A servo pushes a soil probe down through a crank and rod. Design the crank, ten a year. It seats on a 20 mm servo horn with four M3 threads on a 14 mm circle; the centre screw needs a 6.5 mm opening. The rod's pivot stud, with an M3 thread, stands 38 mm from the axis, on a line midway between two of the horn's threads. The rod's middle runs 10.1 mm out from the horn's face. It pushes back with up to 32 N, and the servo can stall at 3.2 N m. The crank turns through 202° and stops 21° short of straight down, above a floor 42 mm below the axis.

The crank is flat, so it is laser-cut from 2 mm 5052-H32 and painted, with no bend. Its outline is a band drawn round two circles: 10.5 mm radius at the horn and 6 mm at the stud. At its lowest the small end is 41.5 mm below the axis, half a millimetre off the floor, so it can't grow.

The rod stands off to one side, which bends the strip out of its plane: 32 N × 9.1 mm = 290 N mm. Just inboard of the stud, on 12 × 2 mm, that is about 36 MPa.

Four 3.4 holes share the servo's torque. At stall each screw carries 3.2 N m / (4 × 7 mm) = 114 N, which the sheet bears easily. The stud's end has a 4.2 hole for a self-clinching M3 nut, as the sheet alone is too thin for the thread.

CAD program (build123d, mm):

```python
"""Probe crank."""

import math
from build123d import *

SHEET = 2  # thickness
CLEAR = {2.5: 2.9, 3: 3.4, 4: 4.5, 5: 5.3, 8: 8.4}  # clearance holes by thread
CLINCH_HOLE = 4.2  # self-clinching nut M3
HORN_PCD = 14
HORN_CLEAR = 6.5
HORN_BOSS_R = 10.5
EYE_R = 6
CRANK_R = 38


def polar(radius, degrees, centre=(0, 0)):
    return centre[0] + radius * math.cos(math.radians(degrees)), centre[1] + radius * math.sin(math.radians(degrees))


HORN_HOLES = [polar(HORN_PCD / 2, 45 + 90 * k) for k in range(4)]


def wrapped(*circles):
    """The outline of a band drawn round circles (x, y, r), counter-clockwise; one with a negative r presses on it from outside."""
    runs = [math.degrees(math.atan2(b[1] - a[1], b[0] - a[0]) - math.acos((a[2] - b[2]) / math.dist(a[:2], b[:2]))) for a, b in zip(circles, circles[1:] + circles[:1])]
    with BuildSketch() as shape:
        with BuildLine():
            for k, (here, after) in enumerate(zip(circles, circles[1:] + circles[:1])):
                sweep = (runs[k] - runs[k - 1]) % math.copysign(360, here[2])
                if here[2]:
                    ThreePointArc(*[polar(here[2], runs[k - 1] + sweep * f, here) for f in (0, 0.5, 1)])
                Line(polar(here[2], runs[k], here), polar(after[2], runs[k], after))
        make_face()
    return shape.sketch


def holes(places, diameter):
    """Round holes in the sketch at hand."""
    with Locations(*places):
        Circle(diameter / 2, mode=Mode.SUBTRACT)


def circles(*groups):
    """A sketch of circles, from pairs of places and a diameter."""
    with BuildSketch() as shape:
        for places, diameter in groups:
            with Locations(*places):
                Circle(diameter / 2)
    return shape.sketch


def horn_holes(at=(0, 0)):
    return circles(([at], HORN_CLEAR), ([(at[0] + x, at[1] + y) for x, y in HORN_HOLES], CLEAR[3]))


with BuildPart() as crank:
    with BuildSketch():
        add(wrapped((-CRANK_R, 0, EYE_R), (0, 0, HORN_BOSS_R)))
        add(horn_holes(), mode=Mode.SUBTRACT)
        holes([(-CRANK_R, 0)], CLINCH_HOLE)
    extrude(amount=SHEET)

result = crank.part
```
